A camera head on a drone is driven at one side and only carried at the other, where this axle lets it pitch and takes about half of its 0.24 kg; the head's nylon housing grows and shrinks with heat. From the housing's seat as zero, counting outward, a bearing of 10 mm bore lies from 4 to 8 in a fixed tube 17 mm across that ends at 4. The housing has a 10 mm centring bore and three M2.5 threads on a 22.4 mm circle in a cup 31.6 mm wide, a cable 1.9 mm thick must pass through the middle, and 150 are needed a year.

The load is little more than 1 N, so fit and cable room decide the axle. I turn it from 6061-T6 bar with an 8 mm bore for the cable and its liner.

The journal is 9.95 mm across. Its 0.05 mm of play in the bearing lets it slide when the housing changes length, so the two sides do not load each other. It ends at 9, 1 mm past the bearing.

A flange 28 mm wide and 2 mm thick spreads the screws' load on the nylon, and stays 2 mm clear of the bearing. The three screw heads lie just outside the fixed tube, with about 0.5 mm to spare. A 2 mm pilot, 9.98 mm across, fits the housing's centring bore, so the axle lines up with the driven side.

CAD program (OpenSCAD, mm):

```openscad
// Idler axle, about the pitch axis. The housing's seat lies on z = 17.5 and outward is -z,
// so the bearing lies from z = 9.5 to 13.5.

$fn = 96;
eps = 0.01;

SHAFT_SLIP = 0.02;
CLEAR_2_5 = 2.9;  // clearance hole
DRIVE_H = 17.5;
DRIVE_TUBE = [17, 13.5];
DRIVE_BEARING = [10, 15, 4, 11.6, 13.6];
DRIVE_SHAFT_BORE = 8;
DRIVE_PILOT = [10, 2];
IDLER_FLANGE = [28, 2];
IDLER_SCREW_R = 11.2;
IDLER_TIP = DRIVE_TUBE[1] - DRIVE_BEARING[2] - 1;

d = IDLER_FLANGE[0];
t = IDLER_FLANGE[1];
r = DRIVE_BEARING[0] / 2 - 0.025;
bore = DRIVE_SHAFT_BORE / 2;
tip = IDLER_TIP;
pilot = (DRIVE_PILOT[0] - SHAFT_SLIP) / 2;
end = DRIVE_H + DRIVE_PILOT[1];

module circle_of(count, r, start = 0) {
    for (k = [0 : count - 1])
        rotate(start + k * 360 / count)
            translate([r, 0, 0])
                children();
}

difference() {
    rotate_extrude()
        polygon([
            [bore, tip],
            [r - 0.4, tip],
            [r, tip + 0.4],
            [r, DRIVE_H - t],
            [d / 2, DRIVE_H - t],
            [d / 2, DRIVE_H],
            [pilot, DRIVE_H],
            [pilot, end - 0.3],
            [pilot - 0.3, end],
            [bore, end]
        ]);

    circle_of(3, IDLER_SCREW_R, 90)
        translate([0, 0, DRIVE_H - t - eps])
            cylinder(d = CLEAR_2_5, h = t + 2 * eps);
}
```
